A film capacitor element, 13 mm wide, 10 mm high and 9 mm deep with a lead at each end of its width, needs a case that locates it, holds liquid epoxy until it cures and hangs on a steel earth tab. Measured from the middle of the case's closed end, the tab's tail is 16 mm wide and 1 mm thick, has its underside 4.5 mm up and reaches 4.5 mm in, with two 1.5 mm holes 8 mm apart; a 4 mm lug, centred 4 mm to one side, runs on to 15.2 mm, where the earth lead is soldered from the open end. The next case is 24 mm away, a steel rim stands 11 mm to the other side, the element's far end is live at 12 V, and the cabin ranges from -40 to +85 °C; 100,000 are needed a year.

Liquid resin finds any gap, so the case is moulded round the tab's tail instead of being pushed on. Plastic also fills the tail's two holes and locks it. The material is flame-retardant PBT-GF30, since the element is on the car's supply.

It is an open cup, 21 x 17 mm and 17 mm deep, with 1 mm walls, a 1.2 mm floor and 0.6 degree draft. At 21 mm wide it clears the steel rim by 0.5 mm and the next case by 3 mm. The open end lies 1.8 mm beyond the lug, so resin can cover the soldered joint.

Four ribs seat the element with 0.1 mm of play a side and lead it in at 2 degrees. They hold it 0.5 mm off the floor, so resin gets underneath. The seat is 1.8 mm below the middle to clear the tail. A sleeve 0.8 mm thick encloses the tail and keeps earthed metal from the live end.

CAD program (CadQuery, mm):

```python
"""Case. It is moulded round the tab's tail, so no resin can run out."""

import math

import cadquery as cq

TAB_T, TAB_DROP = 1, 4
TAIL_W, TAIL_L, TAIL_R, TAIL_HOLE, TAIL_PITCH = 16, 4.5, 0.5, 1.5, 8  # the case is moulded round the tail and through its holes
LUG_X, LUG_W, LUG_L = 4, 4, 15.2  # a forked solder lug reaches to the case's mouth
CASE_W, CASE_H, CASE_L, CASE_R = 21, 17, 17, 0.4
CASE_WALL, CASE_FLOOR, SLEEVE = 1, 1.2, 0.8
DRAFT, ROOT_R = 0.6, 0.3
ROLL_L = 13
ROLL_H = 10
ROLL_Z = -1.8
SEAT_T, SEAT_L, SEAT_H, SEAT_PLAY, SEAT_LEAD = 0.8, 7.5, 0.5, 0.1, 2  # four ribs seat the element
TAIL_Z = CASE_H / 2 - TAB_DROP  # underside of the tail


def rounded_block(width, height, length, radius):
    """Block from the case's mouth towards its floor, narrowed by the draft."""
    profile = cq.Sketch().rect(height, width).vertices().fillet(radius)
    return (
        cq.Workplane("ZX", origin=(0, -CASE_L, 0))
        .placeSketch(profile)
        .extrude(length, taper=DRAFT)
    )


def flared_block(y, z, width, height, length, angle):
    """Block that widens from y on; a positive length runs towards the mouth."""
    growth = 2 * abs(length) * math.tan(math.radians(angle))
    return (
        cq.Workplane("XZ", origin=(0, y, z))
        .rect(width, height)
        .workplane(offset=length)
        .rect(width + growth, height + growth)
        .loft(ruled=True)
    )


def tab_in_case():
    """The tail and the lug, as far as they lie in the case."""
    return (
        cq.Workplane("XY", origin=(0, 0, TAIL_Z))
        .polyline([
            (-TAIL_W / 2, 0),
            (-TAIL_W / 2, -TAIL_L),
            (LUG_X - LUG_W / 2, -TAIL_L),
            (LUG_X - LUG_W / 2, -LUG_L),
            (LUG_X + LUG_W / 2, -LUG_L),
            (LUG_X + LUG_W / 2, -TAIL_L),
            (TAIL_W / 2, -TAIL_L),
            (TAIL_W / 2, 0),
        ])
        .close()
        .extrude(TAB_T)
        .edges("|Z")
        .edges(cq.selectors.BoxSelector((-TAIL_W, -TAIL_L - 0.1, 0), (TAIL_W, -TAIL_L + 0.1, CASE_H)))
        .fillet(TAIL_R)
        .faces(">Z")
        .workplane(origin=(0, -TAIL_L / 2, 0))
        .rarray(TAIL_PITCH, 1, 2, 1)
        .hole(TAIL_HOLE)
    )


def case_room():
    ribs = (
        flared_block(-SEAT_L, ROLL_Z, CASE_W, SEAT_T, -SEAT_L, DRAFT)
        .union(flared_block(-SEAT_L, ROLL_Z, SEAT_T, CASE_W, -SEAT_L, DRAFT))
        .cut(flared_block(
            -CASE_FLOOR - SEAT_H, ROLL_Z,
            ROLL_L + 2 * SEAT_PLAY, ROLL_H + 2 * SEAT_PLAY, SEAT_L, SEAT_LEAD,
        ))
    )
    # a sleeve encloses the tail, and keeps earthed metal from the element's live end
    sleeve = flared_block(
        -TAIL_L - SLEEVE, TAIL_Z + TAB_T / 2,
        CASE_W, TAB_T + 2 * SLEEVE, -TAIL_L - SLEEVE, DRAFT,
    )
    return (
        rounded_block(
            CASE_W - 2 * CASE_WALL, CASE_H - 2 * CASE_WALL,
            CASE_L - CASE_FLOOR, CASE_WALL / 2 + CASE_R,
        )
        .faces(">Y")
        .edges()
        .fillet(ROOT_R)
        .cut(ribs)
        .cut(sleeve)
    )


def cup():
    return rounded_block(CASE_W, CASE_H, CASE_L, CASE_R).cut(case_room())


result = cup().cut(tab_in_case())
```
